Please design the corner leg of a stand that carries a 2.2 t stone table. Take the leg's lower end as datum. A steel plate, 150 mm square with 10 mm corner radii, closes each end; the plates' facing sides are 277 mm apart. Two horizontal rails meet the leg on adjacent sides. Each rail is 100 mm wide and 150 mm tall, with its centre 147 mm up, and is centred on the leg's side.

M24 screws pass through the middle of both plates and project into the leg, 47 mm from below and up to 22 mm from above. Leave room for another 20 mm of adjustment on each.

The worst load is 20 kN straight down, with a heavy workpiece over one corner. The stand lives in a dry measuring room and is painted with its neighbours. We need 400 legs a year.

The screws project into both ends, so the leg has to be hollow along its middle. A square structural tube gives that without any machining: 150 x 150 x 5 mm in S235, sawn square to 277 mm.

The outside matches the end plates, corner radius included, so one weld runs evenly around each joint. Between its 10 mm corners each side has 130 mm of flat, and the 100 mm rails land fully on it.

Strength doesn't set the wall. The section has about 2840 mm², so 20 kN gives 7 MPa, far below the steel's 235 MPa. The 5 mm wall is there for welding to thick plates and for stiffness. There are no holes: the screws' threads belong in the plates, and the leg only needs two clean saw cuts.

CAD program (CadQuery, mm):

```python
"""Stand leg."""

import cadquery as cq

POST_TUBE = 150
TUBE_WALL = 5
TUBE_CORNER = 10
STAND_FOOT_Z = 38
STAND_TOP = 365
STAND_PLATE_T = 25
STAND_LEG_L = STAND_TOP - STAND_FOOT_Z - 2 * STAND_PLATE_T


def stand_tube(w, h, length):
    outer = cq.Workplane("XY").rect(w, h).extrude(length).edges("|Z").fillet(TUBE_CORNER)
    inner = (
        cq.Workplane("XY")
        .rect(w - 2 * TUBE_WALL, h - 2 * TUBE_WALL)
        .extrude(length)
        .edges("|Z")
        .fillet(TUBE_CORNER - TUBE_WALL)
    )
    return outer.cut(inner)


result = stand_tube(POST_TUBE, POST_TUBE, STAND_LEG_L)
```
